A cleaning robot's laser scanner looks out through a 50 mm high slot between the steel top plate of the bumper and the skirt above it, and the slot needs a back that hides the machinery without shading the scanner. With x counted to the left from the centre line and y rearward from the bumper's face, the scanner's axis stands at x 307, y 77 and must see everything ahead of the face as far as the right flank at x −375; the chassis nose begins at y 70 between x ±200, and a motor fills x −362 to −298 behind y 143. The back stays on the plate for life, is splashed with dirty water and takes no load but a chance kick; 1,500 are needed a year.

The sight line decides the shape. I stand a strip of 2 mm S235 on edge, with its long front face at y 66 from x −224 to 205. From the scanner's axis the line past that left corner moves forward 11 mm in 102, so at x −375 it is at y 3.5, still behind the bumper's face. With the strip at y 63 it would come out 17 mm ahead of the face and hide a wedge. The rear face at y 68 leaves 2 mm to the nose.

The left end slants back to y 125, away from the scanner. The right end steps back to y 104 and stops at 135, 8 mm ahead of the motor. The strip is 49 mm high, 1 mm less than the slot. Laser cutting and four bends need no die, and mild steel can be welded to the plate and powder coated with it.

CAD program (OpenSCAD, mm):

```openscad
// Slot band.

$fn = 96;

SKIRT_Z = 200;
BUMPER_TOP = 150;

function unit(v) = v / norm(v);
function left(v) = [-v.y, v.x];

// One face of a bent sheet, shifted to the left of its line. All faces of a bend share its centre.
function face(line, t, radius, shift) =
    let (
        last = len(line) - 1,
        ways = [for (i = [0 : last - 1]) unit(line[i + 1] - line[i])],
        steps = ceil($fn / 4)
    )
    [
        line[0] + left(ways[0]) * shift,
        for (i = [1 : last - 1])
            let (
                before = ways[i - 1],
                after = ways[i],
                r = cross(before, after) > 0 ? radius + t : -radius,
                centre = line[i] + left(before + after) * r / (1 + before * after),
                from = atan2(before.y, before.x),
                to = atan2(after.y, after.x)
            )
            for (k = [0 : steps])
                let (a = from + (to - from) * k / steps)
                centre + (r - shift) * [sin(a), -cos(a)],
        line[last] + left(ways[last - 1]) * shift
    ];

// A length of bent sheet. The line runs along one face; the metal lies on its left.
module bent(line, start, end, t, radius) {
    near = face(line, t, radius, 0);
    far = face(line, t, radius, t);
    translate([0, 0, start])
        linear_extrude(end - start)
            polygon(concat(near, [for (i = [len(far) - 1 : -1 : 0]) far[i]]));
}

BAND_Y = 66;  // far enough back for the corner's scanner to see across the whole front

bent([[-345, 135], [-345, 104], [-262, 104], [-224, BAND_Y], [205, BAND_Y], [240, 125]],
     BUMPER_TOP, SKIRT_Z - 1, t = 2, radius = 2);
```
